Cabin air for a battery pack comes from a blower and enters the pack through its end wall. A two-piece duct links them; this is its lower piece. Distances are from the end wall, the pack's centreline and the car's floor.

- End wall: two air inlets, 10 to 22 mm high, each from 22 to 116 mm off the centreline. Two 7 mm holes, 129 mm off it and 16 mm high, take push clips with barbs 8.4 mm across.
- Seal: a 3 mm foam ring on the wall, 247 x 27 mm outside and 236 x 15 mm inside, from 3 to 30 mm high. It must be squeezed to 2 mm.
- Blower outlet: 112 to 180 mm wide and 47 mm long. It slopes from 50 mm high, 134 mm out, to 70 mm high, 92 mm out.
- Upper piece: a 2 mm lid, welded on. Its underside is 25 mm high near the wall.
- Flow: 60 m³/h; 3 mbar for the whole pack.
- 200,000 a year.

Air arrives through a sloping mouth and must spread to inlets 232 mm across. A closed duct of that shape would trap its core, so this piece is an open trough, and a lid is welded on its rim. PP is light, cheap and welds well; walls are 2 mm.

The sides flare from the mouth to about 243 mm outside. Near the wall the air has 17 x 239 mm, or 4,060 mm². At 60 m³/h it moves at 4.1 m/s, whose dynamic pressure is 0.6 x 4.1² = 10 Pa, little beside the 300 Pa available. The bed is flat near the pack and rises to the mouth with a 24 mm radius, so the air turns gently.

A flange presses on the foam's bottom and sides, and the lid's end, 25 to 27 mm high, on its top. Round each clip hole it has a stop 2 mm high, which meets the wall and sets the squeeze, however hard the clips pull. The holes are 8.5 mm, so that the barbs pass and grip only in the wall.

CAD program (CadQuery, mm):

```python
"""Duct shell. The end wall's face is at x = -275, and the blower lies toward -x; y = 0 is the pack's centreline, z = 0 the car's floor."""

import math
from itertools import pairwise
import cadquery as cq

SIDES = (-1, 1)
DRAFT = 1
FINE_DRAFT = 0.5
CAST_DRAFT = 2
WALL = 2
ROOT = 0.8
TRAY_LEFT = -274
DUCT_FACE = TRAY_LEFT - 1
DUCT_MOUTH, DUCT_PEAK, DUCT_HALF, MOUTH_HALF = (-409, 51), (-365, 71), 121, 56
DUCT_BOTTOM, DUCT_TOP, GASKET_T = 6, 27, 2
DUCT_FLANGE = 136
GASKET_BOTTOM = 3
DUCT_END = DUCT_FACE - GASKET_T
DUCT_CLIPS = [(s * 129, 16) for s in SIDES]
DUCT_STOP = (10.5, 18, 2)
DUCT_GATE, SPRUE_D = (-335, 0), 4.5
DUCT_CLIP_ROOM = 8.5
DUCT_ROOF = [DUCT_PEAK, (-337, DUCT_TOP, 14), (DUCT_END, DUCT_TOP)]
DUCT_BED = [(DUCT_END, DUCT_BOTTOM), (-360, DUCT_BOTTOM, 24), DUCT_MOUTH]


def outline(points):
    """A sketch through corners (u, v) or (u, v, radius)."""
    sketch = cq.Sketch().polygon([p[:2] for p in [*points, points[0]]])
    for u, v, radius in [p for p in points if len(p) > 2]:
        corner = cq.selectors.NearestToPointSelector((u, v, 0))
        sketch = sketch.vertices(corner).fillet(radius).reset()
    return sketch


def beside(path, distance):
    """The path moved to its right, its bends concentric."""
    ways = [(cq.Vector(*b[:2]) - cq.Vector(*a[:2])).normalized() for a, b in pairwise(path)]
    out = []
    for point, a, b in zip(path, [ways[0], *ways], [*ways, ways[-1]]):
        p = cq.Vector(*point[:2]) + cq.Vector(a.y + b.y, -a.x - b.x) * (distance / (1 + a.dot(b)))
        out.append((p.x, p.y, *(r + distance * math.copysign(1, a.cross(b).z) for r in point[2:])))
    return out


def duct_body(wall=0):
    """The duct's flaring trough, before it is cut to its roof; with a wall, the air in it."""
    side = beside([(DUCT_MOUTH[0] - 12, MOUTH_HALF - 10), (-326, DUCT_HALF + 1.5, 30), (DUCT_END + 5, DUCT_HALF + 1.5)], wall)
    bed = beside(DUCT_BED, wall)
    profile = (
        cq.Workplane("XZ")
        .placeSketch(outline([(DUCT_END + wall, bed[0][1]), *bed[1:], (bed[-1][0], 80), (DUCT_END + wall, 80)]))
        .extrude(150, both=True)
    )
    body = (
        cq.Workplane("XY", origin=(0, 0, 80))
        .placeSketch(outline([*side, *((p[0], -p[1], *p[2:]) for p in side[::-1])]))
        .extrude(-80, taper=DRAFT)
        .intersect(profile)
    )

    def is_chine(edge):
        box = edge.BoundingBox()
        return box.xlen > 0.1 and box.zmax < bed[-1][1] + 1

    def is_lip(edge):
        return edge.Center().x < bed[-1][0] + 0.1 and edge.BoundingBox().zlen > 1

    return body.edges().filter(lambda e: is_chine(e) or is_lip(e)).fillet(3 - wall)


def over_duct_shell():
    rim = [(DUCT_MOUTH[0] - 5, DUCT_MOUTH[1] - 3), *beside([*DUCT_ROOF[:-1], (DUCT_END + 5, DUCT_TOP)], WALL)]
    return (
        cq.Workplane("XZ")
        .placeSketch(outline([*rim, (rim[-1][0] + 5, 90), (rim[0][0] - 5, 90)]))
        .extrude(200, both=True)
    )


# the sprue's stub
stub = (
    cq.Workplane("XY", origin=(0, 0, DUCT_BOTTOM))
    .pushPoints([DUCT_GATE])
    .circle((SPRUE_D + 0.4) / 2)
    .extrude(GASKET_BOTTOM - DUCT_BOTTOM, taper=CAST_DRAFT)
)

# the flange, its back drafted
ears = [(DUCT_FLANGE - 0.4, GASKET_BOTTOM, 3), (DUCT_FLANGE, DUCT_TOP)]
lean = math.tan(math.radians(FINE_DRAFT))
back_low = DUCT_END - WALL + (DUCT_TOP - 5 - GASKET_BOTTOM) * lean
back_high = DUCT_END - WALL - 5 * lean
flange = (
    cq.Workplane("YZ", origin=(DUCT_END, 0, 0))
    .placeSketch(outline([*ears, *((-p[0], *p[1:]) for p in ears[::-1])]))
    .extrude(-2 * WALL)
    .intersect(
        cq.Workplane("XZ")
        .polyline([(DUCT_END, GASKET_BOTTOM), (DUCT_END, DUCT_TOP), (back_high, DUCT_TOP), (back_low, GASKET_BOTTOM)])
        .close()
        .extrude(150, both=True)
    )
)

# the hollow edges round the flange's back and the stub
flange_root = cq.selectors.BoxSelector(
    (DUCT_END - WALL - 0.5, -DUCT_HALF - 4, DUCT_BOTTOM - 1),
    (DUCT_END - WALL + 0.5, DUCT_HALF + 4, DUCT_TOP - WALL - 1),
)
stub_root = cq.selectors.BoxSelector(
    (DUCT_GATE[0] - 1, -1, DUCT_BOTTOM - 0.1),
    (DUCT_GATE[0] + 1, 1, DUCT_BOTTOM + 0.1),
)

# they set the gasket's squeeze
stops = (
    cq.Workplane("YZ", origin=(DUCT_END, 0, 0))
    .pushPoints(DUCT_CLIPS)
    .placeSketch(cq.Sketch().rect(*DUCT_STOP[:2]).vertices().fillet(DUCT_STOP[2]))
    .extrude(GASKET_T, taper=DRAFT)
)
clip_holes = (
    cq.Workplane("YZ", origin=(DUCT_FACE, 0, 0))
    .pushPoints(DUCT_CLIPS)
    .circle(DUCT_CLIP_ROOM / 2)
    .extrude(-GASKET_T - WALL)
)

shell = (
    duct_body()
    .union(stub)
    .union(flange)
    .cut(over_duct_shell())
    .edges(flange_root + stub_root)
    .fillet(ROOT)
    .cut(duct_body(WALL))
    .union(stops)
    .cut(clip_holes)
)

result = shell
```
